Background: in a flat robot joint, the motor's magnet rotor surrounds its own bearings. This part joins rotor to shaft. Distances run rearward from the rear bearing's rear face.

- Shaft: 19.99 mm, with two flats 18.07 mm apart; its plain part ends at 3.0 mm and an M18 thread follows, with a nut 27 mm across.
- Bearing inner race: bears on the part at 0, up to 22.4 mm diameter.
- Fixed bearing housing: 33 mm across, ending at 0 and widening to about 39 mm at -9.5 mm, where a flat wall spreads out to 62 mm.
- Rotor ring: bore 51 mm, 120 g, from -7.9 to 9.1 mm; stator bore 63 mm.
- Encoder magnet: 49 × 41 × 2 mm, from 8.9 to 10.9 mm, true to the shaft.
- Torque 3.9 N m at peak, 2,400 rpm.
- 5,000 a year.

Because the rotor surrounds the bearing housing, the hub is a cup that opens forward over it. That costs hardly any length. I die-cast it in A380, turn its seats and broach the bore.

The web is 2.3 mm thick with four slots that leave spokes between them. A short nose reaches forward to the bearing's inner race and keeps the web 1.1 mm clear of the fixed housing. The rim is 2.5 mm thick at the web, 2.0 mm at the lip, and 50.97 mm outside, for a glued fit. It carries 10.8 mm of the rotor, which stops on a 0.9 mm lip.

The hub is 3.4 mm long at the shaft, 0.4 mm beyond the plain part, so the nut clamps it. If the flats carry all 3.9 N m, their corners press with 3 × 3,900 / (2 × 4.25² × 3) = 108 MPa; A380 yields near 160 MPa.

A collar behind the web holds the encoder magnet on a 40.94 mm spigot.

CAD program (CadQuery, mm):

```python
"""Rotor hub."""

import math

import cadquery as cq

SLIP = 0.03
EDGE = 0.3  # broken edge
LEAD = 0.5  # lead-in chamfer
CAST_FILLET = 0.8
MAIN_B = 8
MAIN_Z = 4.5
MAIN_BACK_Z = MAIN_Z + MAIN_B
SHIM_GAP = 1
RING_GEAR_L = 24.5
RING_GEAR_Z = MAIN_BACK_Z + SHIM_GAP
PARTITION_Z = RING_GEAR_Z + RING_GEAR_L
DISH_DEPTH = 2.9
ROTOR_SEAT_D = 20
ROTOR_BEARING_B = 4
RIB_L = 2
WAVE_H = 1.2
SPACER_OD = 22.4
SPACER_L = RIB_L + WAVE_H
FRONT_BEARING_Z = PARTITION_Z + DISH_DEPTH
REAR_BEARING_Z = FRONT_BEARING_Z + ROTOR_BEARING_B + SPACER_L
HUB_Z = REAR_BEARING_Z + ROTOR_BEARING_B
HUB_L, HUB_NOSE, HUB_RIM_ID, HUB_STOP_D, HUB_STOP_T = 3.4, 1.1, 46, 54, 0.9
HUB_FLATS, COLLAR_ID, COLLAR_OD = 18.1, 38, 44
WINDOWS, WINDOW_CIRCLE, WINDOW_W, WINDOW_ARC = 4, 31, 3, 45
ROTOR_BORE = 51
ROTOR_OVERHANG = 2
STATOR_Z = 46.2
ROTOR_Z = STATOR_Z - ROTOR_OVERHANG
MAGNET_Z = 61
MAGNET_T = 2
MOTOR_MAGNET_ID = 41
DRAFT = 3


HUB_STOP = ROTOR_Z - HUB_Z
HUB_FRONT = HUB_STOP - HUB_STOP_T
HUB_MAGNET = MAGNET_Z - HUB_Z
HUB_R, HUB_SPIGOT_R = (ROTOR_BORE - SLIP) / 2, MOTOR_MAGNET_ID / 2 - SLIP
HUB_RIM = [(HUB_R - LEAD, HUB_L), (HUB_R, HUB_L - LEAD), (HUB_R, HUB_STOP), (HUB_STOP_D / 2, HUB_STOP), (HUB_STOP_D / 2, HUB_FRONT)]
HUB_CUP = [(HUB_RIM_ID / 2 + LEAD, HUB_FRONT), (HUB_RIM_ID / 2, HUB_NOSE), (SPACER_OD / 2 + LEAD, HUB_NOSE), (SPACER_OD / 2, 0)]
HUB_COLLAR = [
    (COLLAR_ID / 2, HUB_MAGNET + MAGNET_T), (HUB_SPIGOT_R - EDGE, HUB_MAGNET + MAGNET_T), (HUB_SPIGOT_R, HUB_MAGNET + MAGNET_T - EDGE),
    (HUB_SPIGOT_R, HUB_MAGNET), (COLLAR_OD / 2, HUB_MAGNET), (COLLAR_OD / 2, HUB_L)]


def window_outline(z, width):
    """An arc slot on the window circle, centred on +x."""
    r, middle = width / 2, WINDOW_CIRCLE / 2
    inner, outer = middle - r, middle + r
    c, s = math.cos(math.radians(WINDOW_ARC / 2)), math.sin(math.radians(WINDOW_ARC / 2))
    return (
        cq.Workplane("XY", origin=(0, 0, z))
        .moveTo(outer * c, -outer * s)
        .threePointArc((outer, 0), (outer * c, outer * s))
        .threePointArc((middle * c - r * s, middle * s + r * c), (inner * c, inner * s))
        .threePointArc((inner, 0), (inner * c, -inner * s))
        .threePointArc((middle * c - r * s, -middle * s - r * c), (outer * c, -outer * s))
        .close()
        .val()
    )


def hub_windows():
    """The drafted openings between the hub's four spokes."""
    top_w = WINDOW_W + 2 * HUB_L * math.tan(math.radians(DRAFT))
    outlines = [window_outline(HUB_NOSE, WINDOW_W), window_outline(HUB_NOSE + HUB_L, top_w)]
    window = cq.Workplane(obj=cq.Solid.makeLoft(outlines, True))
    windows = cq.Workplane("XY")
    for middle in ((k + 0.5) * 360 / WINDOWS for k in range(WINDOWS)):
        windows = windows.add(window.rotate((0, 0, 0), (0, 0, 1), middle))
    return windows.combine()


seat = (
    cq.Workplane("XY")
    .circle(ROTOR_SEAT_D / 2)
    .extrude(HUB_L)
    .intersect(cq.Workplane("XY").box(HUB_FLATS, 2 * ROTOR_SEAT_D, 4 * HUB_L))
)

hub = (
    cq.Workplane("XZ")
    .polyline([*HUB_RIM, *HUB_CUP, (0, 0), (0, HUB_L), (COLLAR_ID / 2, HUB_L), *HUB_COLLAR])
    .close()
    .revolve(360, (0, 0), (0, 1))
    .edges("%CIRCLE")
    .filter(lambda e: abs(e.Center().z - HUB_NOSE) < 0.01)
    .fillet(CAST_FILLET)
    .cut(hub_windows())
    .cut(seat)
)

result = hub
```
